Round guide rods, 10 mm thick, form the sides of a bottle lane, and 360 small carriers a year must hold them and let the lane be set for bottles 28 to 50 mm across. Taking the conveyor's side face as zero, each carrier rests on a 20 mm wide bracket with a tapped M5 hole at 13 mm, and the rod lies on top of the carrier at 34 mm for the usual bottle, moving at least 8 mm either way. Bottles push with only a few newtons, but must touch nothing except the rod; the lane is wiped down daily.

A flat piece of 3 mm stainless steel, 20 x 46 mm, is enough for this load, and the rod can be welded straight onto it. Laser cutting makes outline and slot together, with no bend or second operation on 360 pieces.

The slot is 5.5 mm wide for the M5 screw, and its end centres are 22 mm apart. From the usual setting the rod can move 10 mm outward or 12 mm inward. With a rod on each side of a 120 mm conveyor, the lane opens from 18 to 62 mm.

The tab ends at 38 mm, 1 mm short of the rod's inner side, so a bottle meets only the rod. Between the slot's end and the rod there is 3 mm of metal, and 6 mm remains at the other end. The corners are rounded to 2 mm for the hand that wipes them.

The model, in CadQuery:

```python
"""Guide tab. Its slot sets the lane's width."""

import cadquery as cq

GUIDE_Y = 34

result = (
    cq.Workplane("XY")
    .center(0, GUIDE_Y / 2 - 2)
    .rect(20, GUIDE_Y + 12)
    .extrude(3)
    .edges("|Z")
    .fillet(2)
)

slot = (
    cq.Workplane("XY")
    .center(0, (1 + GUIDE_Y - 11) / 2)
    .slot2D(GUIDE_Y - 11 - 1 + 5.5, 5.5, 90)
    .extrude(3)
)

result = result.cut(slot)
```
